Last gear of a micro servo: it turns the horn's shaft and is that shaft's upper bearing journal. Heights are from its underside, mm.

1. Driven by a 7-tooth pinion, module 0.3, 20 degrees, profile shift +0.5, on an axis 5.1 away; its full teeth run from z -0.3 to 2.4. Reduction 3.8 to 3.9.
2. Shaft: brass rod with a 20-tooth spline, 3.9 outside and 3.2 at the root. Below z 2.5 its teeth are turned down to 3.6.
3. Bush: bore 5.0, from z 2.65 to 4.15. It also stops an upward pull.
4. A pinion's end ring, 1.9 diameter, supports the shaft at z 0.
5. The case leaves a radius of 4.33 up to z 2.55.
6. Output torque 0.059 N m, 0.15 N m at stall; greased.
7. 200,000 a year.

Centre distance and module settle the teeth: 2 × 5.1 / 0.3 = 34, less 7, gives 27 and a reduction of 3.86. A shift of -0.5 balances the pinion's +0.5. The tips then measure 8.46 mm and clear the case by 0.10 mm.

At stall the teeth carry 150 / 4.05 = 37 N. Over a 2.5 mm face, with a form factor of about 0.27, that is 180 MPa at the root, so the material is phosphor bronze.

The journal is part of the wheel and is turned in the same chucking as the blank and holes, so hole and bearing share one axis. It is 4.98 mm across, which gives 0.02 mm of play, and 1.8 mm long. Its 4.0 mm bore stands clear of the 3.9 mm spline, so the press below does not swell it.

The hole through the wheel is broached to the spline's own form, 3.58 mm across, 0.02 mm tight on the shaft. The teeth are hobbed last.

The part in CadQuery (millimetres):

```python
"""Output wheel. The last wheel, with the journal as its hub, which stands clear of the spline."""

import math
import cadquery as cq

spline_d, spline_root_d, spline_teeth, spline_land = 3.9, 3.2, 20, 0.08
spline_seat_d = 3.6

module, pressure_angle, hob_corner, backlash = 0.3, 20, 0.3, 0.015   # each gear's teeth are thinned by the backlash
teeth, face, shift, addendum = 27, 2.5, -0.5, 1.1
tip_d = module * (teeth + 2 * (addendum + shift))
root_d = module * (teeth - 2.5 + 2 * shift)
spline_press = 0.02
running_play = 0.02

bush_bore = 5.0
journal_d, journal_l, hub_bore = bush_bore - running_play, 1.8, 4.0
journal_chamfer = 0.3


def polar(r, angle):
    return r * math.cos(angle), r * math.sin(angle)


def gear_outline():
    """Involute teeth on the root fillets that the hob's round corners leave; the first tooth is on +x."""
    alpha, pitch_r, corner = math.radians(pressure_angle), module * teeth / 2, hob_corner * module
    thickness = module * (math.pi / 2 + 2 * shift * math.tan(alpha)) - backlash
    corner_depth = pitch_r - root_d / 2 - corner
    corner_side = (math.pi * module - thickness) / 2 - corner_depth * math.tan(alpha) - corner / math.cos(alpha)
    step = 2 * math.pi / teeth

    def on_fillet(slope):
        along = corner_depth * math.tan(slope)
        x, y = along + corner * math.sin(slope), pitch_r - corner_depth - corner * math.cos(slope)
        return math.hypot(x, y), math.pi / teeth - math.atan2(x, y) + (along - corner_side) / pitch_r

    def on_flank(r):
        roll = math.acos(pitch_r * math.cos(alpha) / r)
        return r, thickness / (2 * pitch_r) + math.tan(alpha) - alpha - math.tan(roll) + roll

    def placed(points, tooth, side):
        return [polar(r, step * tooth + side * half) for r, half in points]

    root = [on_fillet((math.pi / 2 - alpha) * (k / 6) ** 0.6) for k in range(7)]
    form_r, tip_r = root[-1][0], tip_d / 2
    flank = [root[-1], *(on_flank(form_r + (tip_r - form_r) * k / 5) for k in range(1, 6))]

    outline = cq.Workplane("XY").moveTo(*placed(root, 0, -1)[0])
    for tooth in range(teeth):
        outline = (
            outline
            .spline(placed(root, tooth, -1)[1:], includeCurrent=True)
            .spline(placed(flank, tooth, -1)[1:], includeCurrent=True)
            .threePointArc(polar(tip_r, step * tooth), placed(flank, tooth, 1)[-1])
            .spline(placed(flank, tooth, 1)[-2::-1], includeCurrent=True)
            .spline(placed(root, tooth, 1)[-2::-1], includeCurrent=True)
            .threePointArc(polar(root_d / 2, step * (tooth + 0.5)), placed(root, tooth + 1, -1)[0])
        )
    return outline.close()


def spline_outline():
    step, land = 2 * math.pi / spline_teeth, spline_land / spline_d
    tooth = [(spline_d, -land), (spline_d, land), (spline_root_d, step / 2 - land), (spline_root_d, step / 2 + land)]
    points = [polar(d / 2, k * step + angle) for k in range(spline_teeth) for d, angle in tooth]
    return cq.Workplane("XY").polyline(points).close()


# The hole that grips a toothed seat: the same teeth, tight on their tips.
star = spline_outline().extrude(face).intersect(
    cq.Workplane("XY").circle((spline_seat_d - spline_press) / 2).extrude(face)
)

journal = (
    cq.Workplane("XY", origin=(0, 0, face))
    .circle(journal_d / 2)
    .extrude(journal_l)
    .faces(">Z")
    .edges()
    .chamfer(journal_chamfer)
    .cut(cq.Workplane("XY", origin=(0, 0, face)).circle(hub_bore / 2).extrude(journal_l))
)

result = gear_outline().extrude(face).union(journal).cut(star)
```
